This part closes the gearbox of a small steering servo and holds the upper end of its output shaft. Positions in mm from the steering axis (x = y = 0) and the servo's underside (z = 0).

- Middle case below: joint at z = 20.8, outline 32.0 × 16.6 from y = −12.4; dowel holes Ø3.0 at (±5.9, 16.1), open down to z = 14.4; front pocket 15.0 wide, y = −11.6 to −7.9, floor at z = 18.6, corners R1.55.
- Upper shaft bearing 5 × 9 × 3 at z = 23.9 to 26.9; 0.1 end play; shaft collar Ø5.9 above it.
- Output gear Ø12.06, z = 20.4 to 22.7; its pinion Ø3.5 at (−1.13, 7.11), teeth up to z = 22.75.
- Bronze bushes Ø2: at (0.37, 13.93), face z = 19.6, 1.2 long; at (2.92, 9.69), face z = 20.8, 1.2 long; at (−1.13, 7.11), face z = 22.95, 2.0 long.
- M1.6 × 18 screws: two down at (±6.5, −6.3), heads on z = 22.0; two up through the dowel holes, tips at z = 20.1.
- A linkage sweeps overhead: nothing above z = 27.9.
- Gear force 43 N, square to the tooth flanks. 2,000 a year.

Bearing and bushes must share one alignment with the deck below. I mill the cover from 6061-T6, cutting its rooms, spigots and seats in a single set-up, and anodise it.

Two spigots of 2.98 mm reach down to z = 17.6 and locate the cover with 0.02 mm of play. They are tapped M1.6, so each dowel is also the nut for a screw from below, with 2.5 mm of engagement. A lip 0.6 mm deep locates the front.

The outside follows what lies beneath. A low step covers the 12.4 mm gear room under a roof of 0.55 mm, and a narrower housing, 11.4 mm across at the post, holds the bearing. The bearing seat ends at z = 27.0 for the end play. The 0.6 mm above it puts the top at 27.6, clear of the linkage.

The bush at z = 19.6 hangs in a 3.4 mm boss. Scallops in the step clear the front screw heads.

The model, in FreeCAD:

```python
"""Top cover."""

import math
import FreeCAD as App
import Part
from FreeCAD import Vector

CASE_L, CASE_W, CASE_H = 32.0, 16.6, 27.6
FRONT = -12.4
REAR, SIDE = FRONT + CASE_L, CASE_W / 2
FRONT_R, REAR_R = 1.5, 5.0
HIGH_SEAM = 20.8
SEAM_CHAMFER = 0.15
FLANGE_TOP, STEP_TOP = 22.0, 23.5
STEP_BLEND, HOUSING_CHAMFER = 0.5, 0.8
CASE = [(SIDE, FRONT, FRONT_R), (SIDE, REAR, REAR_R)]
STEP = [(7.0, -12.2, 0.6), (6.7, 10.1, 1.0), (3.6, 13.2, 1.0)]
HOUSING = [(4.5, -11.2, 2.0), (4.5, -5.4, 4.0), (5.7, -1.6, 2.0), (5.7, 5.4, 1.2), (2.5, 8.6, 1.2)]
SCALLOP_R = 1.6
SCREW_D = 1.6
SCREW_CORE = 1.25
SCREW_CLEAR = 1.7
FRONT_SCREW_X, FRONT_SCREW_Y = 6.5, -6.3
FRONT_SCREWS = [(s * FRONT_SCREW_X, FRONT_SCREW_Y) for s in (1, -1)]
REAR_SCREW_X = 5.9
REAR_SCREW_Y = 16.1
REAR_SCREWS = [(s * REAR_SCREW_X, REAR_SCREW_Y) for s in (1, -1)]
REAR_TAP_END = 20.65
REAR_HOLE_END = 21.2
SPIGOT_D = 3.0
SPIGOT_PLAY = 0.02
SPIGOT_END = 17.6
WALL = 0.8
CORNER = 1.55
LEAD_IN = 0.3
IN_SIDE = SIDE - WALL
IN_FRONT = FRONT + WALL
POST_FRONT = FRONT_SCREW_Y - 1.6
LIP_H, LIP_PLAY = 0.6, 0.05
WELL_FLOOR = 15.9
HANGER_END, HANGER_D, GEAR_CEILING, NOSE_CEILING = 19.6, 3.4, 22.95, 26.8  # the hanger is the cover's boss for the second gear
NOSE_X, NOSE_FRONT, NOSE_REAR = 3.7, -10.4, -5.3
GEAR_ROOM_D = 12.4
PINION_ROOM_D = 3.9
COLLAR_HOLE = 6.3
LIP = [(IN_SIDE - LIP_PLAY, IN_FRONT + LIP_PLAY, CORNER), (IN_SIDE - LIP_PLAY, POST_FRONT - LIP_PLAY, CORNER)]
NOSE = [(NOSE_X, NOSE_FRONT, CORNER), (NOSE_X, NOSE_REAR, CORNER)]
UPPER_BEARING = (5.0, 9.0, 3.0)
UPPER_BEARING_Z = 23.9
END_PLAY = 0.1
COLLAR_Z = UPPER_BEARING_Z + UPPER_BEARING[2]
MODULE = 0.3
MOTOR_TEETH, PINION_TEETH, WHEEL_TEETH, FINAL_TEETH, OUTPUT_TEETH = 8, 9, 24, 23, 39
MOTOR_CENTRES = MODULE * (MOTOR_TEETH + WHEEL_TEETH) / 2
CENTRES, FINAL_CENTRES, OUTPUT_CENTRES = (MODULE * (PINION_TEETH + teeth) / 2 for teeth in (WHEEL_TEETH, FINAL_TEETH, OUTPUT_TEETH))
WHEEL_T = 0.6
FINAL_WHEEL_T = 1.2
GEAR_LEAD_IN = 0.1
LEVELS = [16.1, 17.1, 18.0, 18.9]  # the undersides of the four wheels
MOTOR_AT, FOURTH_GEAR_ANGLE, SECOND_GEAR_ANGLE = (-1.6, 11.3), 99, 121
BUSH_BORE, BUSH_D, BUSH_L, LONG_BUSH_L, BUSH_DRILL, DRILL_BEYOND = 1.0, 2.0, 1.2, 2.0, 1.85, 0.6
BUSH_CLOSURE, PIVOT_PLAY = 0.01, 0.02  # a bush's bore closes as it is pressed in, onto a mandrel that sizes it; the play is what is left then
PIVOT_D = BUSH_BORE - BUSH_CLOSURE - PIVOT_PLAY
SHOULDER_H = 0.1
PIN_SOCKET_D = 0.8
PIN_PLAY = 0.03
PIN_TOP = LEVELS[2] - SHOULDER_H
ARBORS = [(PIVOT_D, WELL_FLOOR, LEVELS[1], WHEEL_T, HANGER_END, BUSH_L),
          (PIN_SOCKET_D - PIN_PLAY, PIN_TOP, LEVELS[2], WHEEL_T, HIGH_SEAM, BUSH_L),
          (PIVOT_D, WELL_FLOOR, LEVELS[3], FINAL_WHEEL_T, GEAR_CEILING, LONG_BUSH_L)]


def toward(start, distance, degrees):
    return (start[0] + distance * math.cos(math.radians(degrees)), start[1] + distance * math.sin(math.radians(degrees)))


def bearing_of(start, end):
    return math.degrees(math.atan2(end[1] - start[1], end[0] - start[0]))


def apex(a, b, from_a, from_b):
    """The point to the right of the line from a to b that lies so far from each."""
    base = math.dist(a, b)
    return toward(a, from_a, bearing_of(a, b) - math.degrees(math.acos((base**2 + from_a**2 - from_b**2) / (2 * base * from_a))))


FOURTH_GEAR_AT = toward((0, 0), OUTPUT_CENTRES, FOURTH_GEAR_ANGLE)
FIRST_PIN_AT = apex(FOURTH_GEAR_AT, MOTOR_AT, FINAL_CENTRES, MOTOR_CENTRES)
SECOND_GEAR_AT = toward(FIRST_PIN_AT, CENTRES, SECOND_GEAR_ANGLE)
GEARS_AT = [FIRST_PIN_AT, SECOND_GEAR_AT, FIRST_PIN_AT, FOURTH_GEAR_AT]  # the first and the third gear share an axis
COVER_BUSHES = [(at, face, length) for at, (*_, face, length) in zip(GEARS_AT[1:], ARBORS)]


def outline(half, z):
    """A symmetric outline from the corners (x, y, radius) of its right half."""
    corners = [*half, *[(-x, y, radius) for x, y, radius in reversed(half)]]
    points = [Vector(x, y, z) for x, y, _ in corners]
    rounds = []
    for i, (_, _, radius) in enumerate(corners):
        corner = points[i]
        back = (points[i - 1] - corner).normalize()
        ahead = (points[(i + 1) % len(points)] - corner).normalize()
        inward = (back + ahead).normalize()
        angle = back.getAngle(ahead) / 2
        reach = radius / math.tan(angle)
        rounds.append((corner + back * reach,
                       corner + inward * (radius / math.sin(angle) - radius),
                       corner + ahead * reach))
    edges = []
    for (start, middle, end), following in zip(rounds, rounds[1:] + rounds[:1]):
        edges.append(Part.Arc(start, middle, end).toShape())
        edges.append(Part.LineSegment(end, following[0]).toShape())
    return Part.Face(Part.Wire(edges))


def prism(half, bottom, top):
    return outline(half, bottom).extrude(Vector(0, 0, top - bottom))


def edges_at(shape, z):
    return [e for e in shape.Edges if abs(e.CenterOfMass.z - z) < 1e-4]


def gear_room():
    """The room in the cover for the output gear and its pinion, open to the nose."""
    height = GEAR_CEILING - SPIGOT_END
    r = PINION_ROOM_D / 2
    sides = Part.makePolygon([Vector(OUTPUT_CENTRES, r, SPIGOT_END), Vector(0, r, SPIGOT_END),
                              Vector(0, -r, SPIGOT_END), Vector(OUTPUT_CENTRES, -r, SPIGOT_END)])
    end = Part.Arc(Vector(OUTPUT_CENTRES, -r, SPIGOT_END), Vector(OUTPUT_CENTRES + r, 0, SPIGOT_END),
                   Vector(OUTPUT_CENTRES, r, SPIGOT_END)).toShape()
    slot = Part.Face(Part.Wire([*sides.Edges, end])).extrude(Vector(0, 0, height))
    room = Part.makeCylinder(GEAR_ROOM_D / 2, height, Vector(0, 0, SPIGOT_END)).fuse(slot)
    room = room.rotated(Vector(0, 0, 0), Vector(0, 0, 1), FOURTH_GEAR_ANGLE)
    return room.fuse(prism([NOSE[0], (NOSE_X, 0, CORNER)], SPIGOT_END, GEAR_CEILING)).removeSplitter()


def seat(at, face, radius, lead_in, depth, core, core_depth):
    """A stepped bore that goes up from a face, with a 45 degree lead-in."""
    x, y = at
    profile = [(0, 0), (radius + lead_in, 0), (radius, lead_in), (radius, depth),
               (core, depth), (core, core_depth), (0, core_depth), (0, 0)]
    wire = Part.makePolygon([Vector(x + r, y, face + h) for r, h in profile])
    return Part.Face(wire).revolve(Vector(x, y, face), Vector(0, 0, 1), 360)


flange = prism(CASE, HIGH_SEAM, FLANGE_TOP)
flange = flange.makeChamfer(SEAM_CHAMFER, edges_at(flange, HIGH_SEAM) + edges_at(flange, FLANGE_TOP))
step = prism(STEP, FLANGE_TOP, STEP_TOP)
step = step.makeFillet(STEP_BLEND, edges_at(step, STEP_TOP))
housing = prism(HOUSING, STEP_TOP, CASE_H)
housing = housing.makeChamfer(HOUSING_CHAMFER, edges_at(housing, CASE_H))
scallop = Part.makeCylinder(SCALLOP_R, STEP_TOP - FLANGE_TOP, Vector(FRONT_SCREW_X, FRONT_SCREW_Y, FLANGE_TOP))
step = step.cut([scallop, scallop.mirror(Vector(0, 0, 0), Vector(1, 0, 0))])
flange = flange.cut([Part.makeCylinder(SCREW_CLEAR / 2, FLANGE_TOP - HIGH_SEAM, Vector(x, y, HIGH_SEAM))
                     for x, y in FRONT_SCREWS])

# a lip at the front and two spigots at the rear locate it on the middle case
lip = prism(LIP, HIGH_SEAM - LIP_H, HIGH_SEAM)
lip = lip.makeChamfer(LEAD_IN, edges_at(lip, HIGH_SEAM - LIP_H))
spigots = []
for x, y in REAR_SCREWS:
    spigot = Part.makeCylinder((SPIGOT_D - SPIGOT_PLAY) / 2, HIGH_SEAM - SPIGOT_END, Vector(x, y, SPIGOT_END))
    spigots.append(spigot.makeChamfer(LEAD_IN, edges_at(spigot, SPIGOT_END)))
hanger = Part.makeCylinder(HANGER_D / 2, HIGH_SEAM - HANGER_END, Vector(*SECOND_GEAR_AT, HANGER_END))
cover = flange.multiFuse([step, housing, lip, *spigots, hanger]).removeSplitter()
for x, y in REAR_SCREWS:
    cover = cover.cut(Part.makeCylinder(SCREW_D / 2, REAR_TAP_END - SPIGOT_END, Vector(x, y, SPIGOT_END)))
    cover = cover.cut(Part.makeCylinder(SCREW_CORE / 2, REAR_HOLE_END - SPIGOT_END, Vector(x, y, SPIGOT_END)))

# room for the output gear, and seats for the upper bearing and the three bushes
for room in (gear_room(), prism(NOSE, SPIGOT_END, NOSE_CEILING)):
    cover = cover.cut(room).removeSplitter()
cover = cover.cut(seat((0, 0), GEAR_CEILING, UPPER_BEARING[1] / 2, LEAD_IN, COLLAR_Z + END_PLAY - GEAR_CEILING,
                       COLLAR_HOLE / 2, CASE_H - GEAR_CEILING))
for at, face, length in COVER_BUSHES:
    cover = cover.cut(seat(at, face, BUSH_D / 2, GEAR_LEAD_IN, length, BUSH_DRILL / 2, length + DRILL_BEYOND))

result = cover.removeSplitter()
Part.show(result)
```
